- Task: join a carrier's screen mast to the steel seat below it, so that the mast can be unbolted.
- Datum: middle of the seat's four threads, on its top face; x rearward, y across.
- Seat: 10 mm steel, M8 threads at x = ±41, y = ±58, and a 40 mm cable hole at x = −19.
- Mast: aluminium 6063-T6 tube, 60 mm along x and 90 mm along y, 3 mm wall, centred at x = −19. Display and camera cables run down inside it.
- Room: a frame tube behind at x = 61, the nose cover in front at x = −66, lugs at y = ±80. Panels and the nose cover's rim lie at least 19.5 mm above the seat, and the screw heads must also fit below them.
- Load: 400 N fore or aft, 807 mm above the seat.
- Dry hall.
- One per carrier, 120 a year.

The foot has to weld to an aluminium tube, so it is 5052-H32 plate, laser-cut and coated with the mast.

Height is short. Ten millimetres of plate and an 8 mm screw head make 18 of the 19.5 mm available. Strength allows it: a forward push gives 400 × 807 = 323 N m, which the rear screws hold over 96 mm to the front edge with 3.4 kN. They sit 30 mm behind the tube's rear wall, so the plate bends with 101 N m over its 140 mm width. That is 43 MPa, below the 65 MPa or so at which this alloy yields even when a weld has softened it. A push aft is harder on the plate: the front screws pull, and at worst it bears on its rear edge, 44 mm behind the tube's rear wall. There 3.4 kN bends it with 148 N m, or 63 MPa. It still holds, but with almost nothing to spare, so the plate must not get thinner.

The outline is 110 × 140 mm with 10 mm corners. The screws stand beside the tube's line, with 6.5 mm between their heads and its sides, so a key reaches them from above. The 40 mm hole under the tube passes the cables.

CAD program (CadQuery, mm):

```python
"""Mast foot."""

import cadquery as cq

MAST_X = -350
FOOT_X = -331
FOOT = (110, 140)
FOOT_T = 10
FOOT_HOLES = (82, 116)
CABLE_HOLE = 40
CLEAR = {3: 3.4, 4: 4.5, 5: 5.5, 6: 6.6, 8: 9}


result = (
    cq.Workplane("XY")
    .box(*FOOT, FOOT_T, centered=(True, True, False))
    .edges("|Z")
    .fillet(10)
    .cut(
        cq.Workplane("XY")
        .rarray(*FOOT_HOLES, 2, 2)
        .circle(CLEAR[8] / 2)
        .extrude(FOOT_T)
    )
    .cut(
        cq.Workplane("XY")
        .center(MAST_X - FOOT_X, 0)
        .circle(CABLE_HOLE / 2)
        .extrude(FOOT_T)
    )
)
```
